A test dummy's hips, knees and ankles need a steady drag that the operator can set. Each hinge has a flat aluminium tongue with a round end 46 mm across. On each side, a steel pressure plate 45 mm across is pushed toward it by springs, with anything from 0 to 1,640 N. Your part goes between, one per side, and fills a gap of 2 mm.

Centred on the hinge axis, a round pilot of 32 mm stands 1 mm proud of the tongue on either side. The pressure plate's rim is bevelled outside 21.5 mm radius, and there's no pin or screw within reach.

With the springs fully pressed, the two sides together should give at least 15 N m. The hinge swings through a walking cycle for hours, dry. The part must stay with the tongue. 240 a year.

What remains between a 32 mm pilot and a 46 mm tongue is a narrow ring, so that is the part: 32.3 mm bore, 45 mm outside, 2 mm thick. The pilot centres it.

The ring sits far from the axis, which suits the job. Its mean contact radius is 19 mm, and with friction of 0.3 the pair gives 2 × 0.3 × 1,640 × 0.019 = 19 N m. Contact pressure is only 2.6 MPa, low enough for hours of swinging.

Phenolic laminate runs dry on steel without galling. With the pilot 1 mm high, the ring can lose 1 mm before the pressure plate reaches it.

No pin can hold it, so it is glued to the tongue like a brake lining. Half the drag puts about 0.6 MPa of shear on the glue. A plain ring milled from sheet needs no tool of its own; a laser would char the resin and give off phenol and formaldehyde. The edges are deburred, and the side to be glued is sanded and wiped clean, as glue holds poorly on the sheet's glossy skin.

The model, in build123d:

```python
"""Hinge friction disc."""

from build123d import *

DISC_T = 2
EYE_R = 23
LEG_BEARING = (15, 32, 9)


def pilot(hole):
    """Diameter and depth of the drill that goes ahead of the tap, reamer or boring head."""
    d = {"tap": hole.d - hole.pitch, "ream": round(hole.d - 0.2, 1), "bore": round(hole.d - 0.5, 1), "drill": hole.d}[hole.kind]
    return round(d, 2), hole.depth + (0 if hole.through else {"tap": 2 * hole.pitch, "ream": 0.5, "drill": 0}[hole.kind])


def drill(holes):
    """Cuts a list of holes in the piece that is being built."""
    cutters = []
    for h in holes:
        core, deep = pilot(h)
        mouth = [(h.head / 2, 0), (h.head / 2, h.sink), (h.d / 2, h.sink)] if h.sink else [(h.head / 2, 0), (h.d / 2, (h.head - h.d) / 2)] if h.head else [(h.d / 2, 0)]
        floor = [(0, h.depth)] if h.through else [(core / 2, h.depth), (core / 2, deep), (0, deep + 0.3 * core)]
        points = [(r, 0, z) for r, z in dict.fromkeys([(0, 0), *mouth, (h.d / 2, h.depth), *floor])]
        cutters.append(Plane(h.at, z_dir=h.along).location * Solid.revolve(Face(Wire.make_polygon(points)), 360, Axis.Z))
    if cutters:
        add(cutters, mode=Mode.SUBTRACT)


def turned(profile, holes=(), grooves=()):
    with BuildPart() as part:
        with BuildSketch(Plane.XZ):
            Polygon(*profile, align=None)
            for d, low, high in grooves:
                with Locations((d / 2, low)):
                    Rectangle(d, high - low, align=Align.MIN, mode=Mode.SUBTRACT)
        revolve(axis=Axis.Z)
        drill(holes)
    return part.part


bore = LEG_BEARING[1] + 0.3
outside = 2 * EYE_R - 1
height = DISC_T

result = turned([(bore / 2, 0), (outside / 2, 0), (outside / 2, height), (bore / 2, height)])
```
